- Closes the front middle of a two-chamber gel tank. It holds down the inner ends of two electrode strips and stops two rubber seals from creeping upward.
- Datum: top face of the strips, midway between their holes; y to the rear.
- Strips: 0.8 mm thick, 6 mm wide, one 3.2 mm hole each at x ±7. Below the holes is free space.
- Divider: acrylic, 2.4 mm thick, along x = 0, its top at datum height.
- Support ribs: 2 mm thick at x ±12, carrying the strips.
- Seals: tops 0.8 mm below the datum, from x 11.5 to 18 on each side, y 8 to 15.8.
- Front wall of the tank: inner face at y -5.4.
- Permanent joint; splashed with salt buffer. One per tank, 8,000 a year.

The cap joins an acrylic divider for good, so I make it of acrylic too and cement it. It is a simple open-and-shut injection moulding, parted at its underside.

The plate is 3 mm thick. In front it is 26 mm wide and reaches the outer faces of the support ribs. At the rear a bar 36 mm wide and 4 mm deep extends over the seals to x ±18. With 0.8 mm between them, a seal can lift no further than that.

Two tapered pegs, 3 mm at the root and 8 mm long, pass through the strips' 3.2 mm holes. A shallow dimple above each peg takes material out of the thick spot. Two small ribs straddle the divider with about 0.3 mm on each side, which places the cap and leaves room for cement.

CAD program (CadQuery, mm):

```python
"""Centre cap."""

from math import radians, tan
import cadquery as cq

RIB_DRAFT = 0.6
TANK_WALL = 3
BAY_X = 61  # centre of each chamber
SHELF = 111.7
DIVIDER_T = 2.4
SEAT_Y = -10
WINDOW = (44, 45)
LEDGE_X, RIB_T = 12, 2
GASKET_WEB = 2
STRIP_T = 0.8
STRIP_HOLE = 54
CATHODE = (BAY_X + STRIP_HOLE, -22, SHELF + STRIP_T)
SIDES = (-1, 1)


def lean(angle, height):
    return height * tan(radians(angle))


def about(middle, half):
    return middle - half, middle + half


def block(x, y, tip, root, taper=RIB_DRAFT):
    """A drafted rib or pocket that spans x and y at height tip, and widens toward height root."""
    grow = lean(taper, abs(tip - root))
    size = abs(x[1] - x[0]) + 2 * grow, abs(y[1] - y[0]) + 2 * grow
    plane = cq.Plane((sum(x) / 2, sum(y) / 2, root), (1, 0, 0), (0, 0, tip - root))
    return cq.Workplane(plane).rect(*size).extrude(abs(tip - root), taper=taper)


def make_centre_cap():
    """Pins the cathodes' inner tabs and keeps the gaskets down. Origin on its underside, between the pegs."""
    rear = SEAT_Y - CATHODE[1] - 1
    stem = cq.Workplane("XY", origin=(0, -5, 0)).box(
        2 * LEDGE_X + RIB_T, rear + 5, TANK_WALL, centered=(True, False, False)
    )
    bar = cq.Workplane("XY", origin=(0, rear - 4, 0)).box(
        2 * (BAY_X - WINDOW[1] + GASKET_WEB), 4, TANK_WALL, centered=(True, False, False)
    )
    cap = stem.union(bar).edges("|Z").fillet(1)
    for side in SIDES:
        cap = cap.union(block(about(side * (DIVIDER_T / 2 + 1.3), 0.9), (4, rear - 3), -8, 0))  # saddle over the divider

    peg = cq.Solid.makeCone(1.3, 1.5, 8, pnt=cq.Vector(0, 0, -8))
    recess = cq.Solid.makeCone(1.6, 2.2, 1.2, pnt=cq.Vector(0, 0, TANK_WALL - 1.2))
    spots = cq.Workplane("XY").rarray(2 * (BAY_X - STRIP_HOLE), 1, 2, 1)
    cap = cap.union(spots.eachpoint(lambda loc: peg.moved(loc)))
    return cap.cut(spots.eachpoint(lambda loc: recess.moved(loc)))


result = make_centre_cap()
```
